A depth camera looks out of a robot's head through a slot, closed from inside by a 2 mm acrylic pane. The gasket lies between pane and skin, in a gap of 0.8 mm. Take the slot's centre on the outside as datum. The slot is 94 mm wide and 18 mm high with round ends, and because the skin leans it comes out about 1 mm lower on the inside. The pane is 206 mm wide and reaches from 14 mm above the datum to 28 mm below. M4 screws pass through it at x = ±94 mm, 6 mm above and 20 mm below. Hosing, dust and ammonia reach the slot, and the camera's view must stay clear. 60 pieces a year.

The joint is thin and flat and gets hosed, so it takes closed-cell acrylic foam tape, 1 mm thick and sticky on both faces, which seals by its bond. Solid EPDM stands up to ammonia and water, but it seals only when squeezed, a 1 mm sheet to 0.8 mm or by a fifth. The 2 mm pane cannot press it so between the screws, which stand 188 mm apart. To squeeze the 5.5 mm strip above the opening by a fifth takes about 0.7 N/mm², or 700 N over that length, and the pane, 42 mm high, bows by 0.2 mm under a mere 0.2 N. Rubber is hardly squeezed along the slot, and hose water can get past it. The tape needs pressing only once: before the screws are tightened, a thumb is run hard along the pane from inside, all round the slot, with skin and pane clean and dry. The screws then bring the tape down to 0.8 mm beside them. Between them the pane may stand up to 0.2 mm farther off, and the bond seals there without a squeeze. A scratched pane has to be cut free, and the new one gets a new gasket. Whether the tape stays tight under hosing and ammonia is to be tested.

The gasket has the pane's own outline, 206 x 42 mm, so the pane is backed right to its edges and does not bend at the screws. The four 4.5 mm holes line up with the pane's. The tape sticks at first touch, so it goes on the pane first, hole on hole, and screws put through the skin guide both into place.

The opening is 94 mm wide and 19 mm high, and is set 1 mm lower than the datum. It then follows the slot where it comes out on the inside, and no tape hangs into the camera's view. The narrowest sealing strip is the one above the opening, 5.5 mm. Laser cutting gives outline, holes and opening in one pass, with no cutting die to wait for.

The model, in FreeCAD:

```python
"""Lower pane gasket."""

import FreeCAD as App
import Part
from FreeCAD import Vector

SIDES = (1, -1)
CLEARANCE = {3: 3.4, 4: 4.5, 5: 5.5, 6: 6.6, 8: 9, 10: 10.5}
LOWER_W = 94
LOWER_H = 18
LOWER_SCREWS = [(94, 6), (94, -20)]
LOWER_PANE = (-28, 14)
SLOT_DROP = 1
SEAL_T = 1  # acrylic foam tape, sticky on both faces
pane_holes = lambda screws: [Vector(s * x, y, 0) for x, y in screws for s in SIDES]


def pane_plate(screws, low, high, thickness):
    width = 2 * screws[0][0] + 18
    plate = Part.makeBox(width, high - low, thickness, Vector(-width / 2, low, 0))
    corners = [
        e for e in plate.Edges
        if e.BoundBox.ZLength > max(e.BoundBox.XLength, e.BoundBox.YLength)
    ]
    plate = plate.makeFillet(3, corners)
    holes = [Part.makeCylinder(CLEARANCE[4] / 2, thickness, p) for p in pane_holes(screws)]
    return plate.cut(holes)


def slot(width, height, y, thickness):
    r = height / 2
    x = width / 2 - r
    wire = Part.Wire([
        Part.LineSegment(Vector(-x, y - r, 0), Vector(x, y - r, 0)).toShape(),
        Part.Arc(Vector(x, y - r, 0), Vector(x + r, y, 0), Vector(x, y + r, 0)).toShape(),
        Part.LineSegment(Vector(x, y + r, 0), Vector(-x, y + r, 0)).toShape(),
        Part.Arc(Vector(-x, y + r, 0), Vector(-x - r, y, 0), Vector(-x, y - r, 0)).toShape(),
    ])
    return Part.Face(wire).extrude(Vector(0, 0, thickness))


gasket = pane_plate(LOWER_SCREWS, *LOWER_PANE, SEAL_T)
gasket = gasket.cut(slot(LOWER_W, LOWER_H + 1, -SLOT_DROP, SEAL_T))

result = gasket
Part.show(result)
```
